This is the skin of an armoured service door beside a tracked machine's cooler, one on each side, 20 a year. Datum is the upright hinge axis at the rear and the top of the sill. The next panel's corner is 860 ahead, and the deck's top is 1380 up. The hinge leaf takes five M12 bolts 80 ahead of the axis, evenly spaced from 390 to 1040 up. Its knuckles are 28 across; they stand at 525 to 625 and 915 to 1015 up on the right, and at 415 to 515 and 805 to 905 on the left. A post 780 ahead receives two guides 30 across, each held to the door by an M12 bolt, at 90 and 1300 up, and a latch 44 across at 445. The hinge carries 300 kg. It must face mine fragments.

Armour and weight pull against each other here. At 10 mm of 450 HB plate, the door is 0.849 x 1.375 x 78.5 = 92 kg, under a third of what the hinge carries, and one person can swing it. What it stops is still to be tested.

The outline is a plain rectangle, 849 x 1375. It starts 5 above the sill, ends level with the deck and stops 8.5 short of the hinge axis, so the edge clears as it turns.

The knuckles stand at different heights left and right. Instead of two panels I cut two notches 216 high in the hinge edge, each long enough for either position, so one panel fits both sides. They are 7.5 deep and clear the knuckles by 2. The seven bolt holes are 13.5. The latch's hole is 44.6, so its housing drops in for welding.

CAD program (CadQuery, mm):

```python
"""Cooler panel. x runs aft from the next panel's corner, and y up from the ground: the hinge axis is at x = 860.6, and the sill's top at y = 860."""

import cadquery as cq
from math import dist


def spread(first, last, count):
    return [first + (last - first) * k / (count - 1) for k in range(count)]


def grid(xs, ys):
    return [(x, y) for x in xs for y in ys]


def pair(half, middle=0):
    return middle - half, middle + half


SIDES = LEFT, RIGHT = -1, 1
CLEAR = {4: 4.5, 6: 6.6, 8: 9, 10: 11, 12: 13.5, 14: 15.5, 16: 17.5, 20: 22, 24: 26}  # clearance holes, ISO 273
EDGE_BREAK = 0.4  # at 45 degrees, on plates and tubes whose cut edges a hand meets
SILL_X, SILL_Z, SILL_H, TAIL_X = 2250, 810, 100, 3100
SILL_TOP = SILL_Z + SILL_H / 2
ARMOUR_T = 10
SEAM = 3
BOLT_IN = 80
PLAN = [(-1470, 825), (-830, 1270), (SILL_X, 1270), (TAIL_X, 1040), (3850, 1040)]
WALL_L = [dist(a, b) for a, b in zip(PLAN, PLAN[1:])]
HOOD_Z = 2240
TAIL_HINGE_ROW = spread(1250, 1900, 5)
TAIL_HINGE_U = WALL_L[2] - 20
LOCK_Z = 1305
KNUCKLE_D = 28
KNUCKLE_Y = (-140, 250)
HINGE_SEAM = 8.5
LATCH_D = 44
COOLER_PANEL_BOLTS = grid((BOLT_IN,), (950, 2160)) + grid((TAIL_HINGE_U - BOLT_IN,), TAIL_HINGE_ROW)
LOCKS = [(0, WALL_L[0] - BOLT_IN), (1, BOLT_IN), (1, WALL_L[1] - BOLT_IN), (2, BOLT_IN)]  # wall, and place along it


def plate(t, xs, ys, r):
    """Extrudes a rectangle with rounded corners to thickness t, half to each side of the plane."""
    return (
        cq.Workplane("XY")
        .moveTo(sum(xs) / 2, sum(ys) / 2)
        .rect(abs(xs[1] - xs[0]), abs(ys[1] - ys[0]))
        .extrude(t / 2, both=True)
        .edges("|Z")
        .fillet(r)
    )


def holes(d, points):
    return cq.Workplane("XY").pushPoints(points).circle(d / 2).extrude(ARMOUR_T, both=True)


def knuckle_notches(part, u, row):
    for s in SIDES:
        ys = (row[2] + s * (KNUCKLE_Y[0] + 53), row[2] - s * (KNUCKLE_Y[1] + 53))
        part = part.cut(plate(200, pair(KNUCKLE_D / 2 + 2, u), ys, 4))
    return part


def make_cooler_panel():
    panel = plate(ARMOUR_T, (SEAM, TAIL_HINGE_U - HINGE_SEAM), (SILL_TOP + 5, HOOD_Z), 10)
    panel = knuckle_notches(panel, TAIL_HINGE_U, TAIL_HINGE_ROW)
    # the outline's edges are broken, and the holes' stay sharp
    panel = panel.faces("|Z").edges().chamfer(EDGE_BREAK)
    return (
        panel
        .cut(holes(CLEAR[12], COOLER_PANEL_BOLTS))
        .cut(holes(LATCH_D + 0.6, [(LOCKS[3][1], LOCK_Z)]))
    )


result = make_cooler_panel()
```
